- Job: one of two upright ends of a scroll saw's base. It carries the table and lets the saw frame tilt.
- Datum: the tilt axis, 183 mm above the bench, on the centre line.
- Two 17 mm rollers run in it, centres 118.5 from the axis, up to 52.5 degrees either side of straight down.
- The frame's beam, 30 wide with its underside 95.5 below the axis, swings through the rear one.
- Table: underside 6 below the axis; M6 screws 110 each side, 17.5 outside the panel's outer face.
- Bench: M8 bolts 146 each side.
- Side covers: inner face 169 from centre up to 41 above the bench, sloping in to 140 at 132 above it; M5 screws at heights 21 and 142, 21 inside the outer face.
- Scale plate on the outer face: M5 at 129 across, 95 down and 106 across, 32 down, both sides.
- Load: up to 350 N on the rollers.
- 4,000 a year; money for one large tool.

Everything mounts on one sheet, so I press it from 3 mm DC01, which draws well. A laser-cut blank goes into a single tool that turns the 30 mm side flanges inward and the feet and table tabs outward, where a spanner reaches them. Trimming and piercing follow.

Inside bends are 3 mm, equal to the thickness. The flange follows the side cover without a break, so its knees are rounded at 20 and 6 mm.

The roller track is 17.25 mm wide. Its lower edge lies at radius 127, right under the rollers, so all the play is above them. The opening for the beam has a radius of 98.5 mm and clears the beam's rounded corners by 2 mm.

Between track and foot arch the web is 24 mm deep. Taken as a plain 210 mm span, it sees 350 × 210/4 ÷ (3 × 24²/6) = 64 MPa.

The part in CadQuery (millimetres):

```python
"""End panel. x runs across from the centre line, y up from the bench and z inward from the outer face; the tilt axis is at y = 183."""

import math
import cadquery as cq

TABLE_Z, TABLE_T = 183, 6  # the frame tilts about the table's top
TABLE_SCREW_Y, TABLE_SCREW_OUT = 110, 17.5
PANEL_T = 3
PANEL_BEND_R = 3
SHOULDER_Y, SKIRT_Y, FLANGE_H, FLANGE_LOW, FLANGE_KNEES = 140, 169, 30, 4, (20, 6)  # the flanges that carry the side plates, and the radii of their lower and upper knees
SIDE_Z = (2, 41, 132, 153)  # a side plate's lower edge, creases and upper edge
SIDE_SCREW_IN = 21
SIDE_SCREW_Z = (21, 142)
FOOT_SPAN, FOOT_LEG, FOOT_R, BENCH_HOLE, BENCH_HOLE_D, ARCH_TOP = (123, 162), 26, 12, (146, 14), 10, (105, 32, 22)  # the feet end inside the flanges' bends
TAB_W, TAB_LEG = 22, 24  # the tabs under the table
TRACK_R, THROAT_R, TILT = 118.5, 98.5, (-30, 45)
ROLLER_D = 17
ROLLER_SPREAD = 15
TRACK_PLAY = 0.25
CARRIAGE = -sum(TILT) / 2  # off centre, so that the ends of an even track are both stops
TRACK_END = TILT[1] + CARRIAGE + ROLLER_SPREAD
SCALE_SCREWS = [(s * y, z) for y, z in ((129, -95), (106, -32)) for s in (1, -1)]

CREASE = math.atan((SKIRT_Y - SHOULDER_Y) / (SIDE_Z[2] - SIDE_Z[1]))
LEAN = math.tan(CREASE / 2)


def prism(corners, height):
    """An upright prism through corners (x, y) or (x, y, radius)."""
    body = cq.Workplane("XY").polyline([c[:2] for c in corners]).close().extrude(height)
    for x, y, radius in (c for c in corners if len(c) > 2):
        body = body.edges(cq.selectors.NearestToPointSelector((x, y, height / 2))).fillet(radius)
    return body


def mirrored(half):
    """The corners of a shape that is alike left and right."""
    return half + [(-c[0], *c[1:]) for c in reversed(half)]


def arc_slot(radius, half_angle, width, height):
    """A round-ended slot along an arc about the table's top, as a solid to cut."""
    sin, cos = math.sin(math.radians(half_angle)), math.cos(math.radians(half_angle))
    inner, outer = radius - width / 2, radius + width / 2
    tip_x, tip_y = radius * sin + width / 2 * cos, -radius * cos + width / 2 * sin
    return (
        cq.Workplane("XY", origin=(0, TABLE_Z, 0))
        .moveTo(-inner * sin, -inner * cos)
        .threePointArc((0, -inner), (inner * sin, -inner * cos))
        .threePointArc((tip_x, tip_y), (outer * sin, -outer * cos))
        .threePointArc((0, -outer), (-outer * sin, -outer * cos))
        .threePointArc((-tip_x, tip_y), (-inner * sin, -inner * cos))
        .close()
        .extrude(height)
    )


PANEL_OUT = PANEL_T + PANEL_BEND_R
TAB_Z = TABLE_Z - TABLE_T - PANEL_OUT
SIDE_HOLES = [(z, SIDE_SCREW_IN) for z in SIDE_SCREW_Z]


def panel_plan(reach):
    """The web with its arch, throat, track and holes, and so much beyond the root of each side flange."""
    skirt, shoulder = SKIRT_Y - PANEL_OUT, SHOULDER_Y - PANEL_OUT
    side = [(skirt, FLANGE_LOW), (skirt + reach, FLANGE_LOW), (skirt + reach, SIDE_Z[1]), (shoulder + reach, SIDE_Z[2]), (shoulder + reach, SIDE_Z[3]), (shoulder, SIDE_Z[3])]
    web = prism(mirrored([ARCH_TOP, (FOOT_SPAN[0], PANEL_OUT), (skirt, PANEL_OUT), *side, (shoulder, TAB_Z, 4)]), FLANGE_H)
    table = cq.Workplane("XY", origin=(0, TABLE_Z, 0))
    return (
        web.cut(table.circle(THROAT_R).extrude(FLANGE_H))
        .cut(arc_slot(TRACK_R - TRACK_PLAY / 2, TRACK_END, ROLLER_D + TRACK_PLAY, FLANGE_H))  # the rollers' track
        .cut(table.pushPoints(SCALE_SCREWS).circle(5.5 / 2).extrude(FLANGE_H))
    )


def panel_tray(inset, height):
    """The room between the outsides of both side flanges, or one so far inside it; it runs on past the panel's top and bottom."""
    skirt, shoulder, drop = SKIRT_Y - inset, SHOULDER_Y - inset, inset * LEAN
    plan = [(skirt, -40), (skirt, SIDE_Z[1] - drop, FLANGE_KNEES[0] - inset), (shoulder, SIDE_Z[2] - drop, FLANGE_KNEES[1] + inset), (shoulder, TABLE_Z + 40)]
    tray = prism(mirrored(plan), height - inset).faces("<Z").edges("not |X").fillet(PANEL_OUT - inset)
    return tray.translate((0, 0, inset))


def panel_tab(start, end, root, way, leg, radius, hole):
    """A tab from start to end along the web's edge at root, bent outward (to -z); way 1 sets it above that edge, -1 below. Its hole is (along, out, diameter)."""
    half = math.sqrt(0.5)
    inside, outside = root + way * PANEL_BEND_R, root + way * PANEL_OUT
    tab = (
        cq.Workplane("YZ", origin=(start, 0, 0))
        .moveTo(root, 0)
        .lineTo(root, PANEL_T)
        .threePointArc((root + way * PANEL_OUT * half, PANEL_OUT * half - PANEL_BEND_R), (outside, -PANEL_BEND_R))
        .lineTo(outside, -PANEL_BEND_R - leg)
        .lineTo(inside, -PANEL_BEND_R - leg)
        .lineTo(inside, -PANEL_BEND_R)
        .threePointArc((root + way * PANEL_BEND_R * half, PANEL_BEND_R * half - PANEL_BEND_R), (root, 0))
        .close()
        .extrude(end - start)
        .edges("|Y")
        .edges("<Z")
        .fillet(radius)
    )
    along, out, d = hole
    drill = (
        cq.Workplane("XZ", origin=(start + along, root, -PANEL_BEND_R - out))
        .circle(d / 2)
        .extrude(2 * PANEL_OUT, both=True)
    )
    return tab.cut(drill)


foot = panel_tab(*FOOT_SPAN, PANEL_OUT, -1, FOOT_LEG, FOOT_R, (BENCH_HOLE[0] - FOOT_SPAN[0], BENCH_HOLE[1], BENCH_HOLE_D))
table_tab = panel_tab(
    TABLE_SCREW_Y - TAB_W / 2, TABLE_SCREW_Y + TAB_W / 2, TAB_Z, 1, TAB_LEG, 3, (TAB_W / 2, TABLE_SCREW_OUT - PANEL_BEND_R, 6.6)
)

panel = (
    panel_tray(0, FLANGE_H)
    .cut(panel_tray(PANEL_T, FLANGE_H + 1))
    .intersect(panel_plan(2 * PANEL_OUT))
    .cut(cq.Workplane("YZ").pushPoints(SIDE_HOLES).circle(2.75).extrude(1.5 * SKIRT_Y, both=True))
)
for tab in (foot, table_tab):
    panel = panel.union(tab).union(tab.mirror("YZ"))

result = panel
```
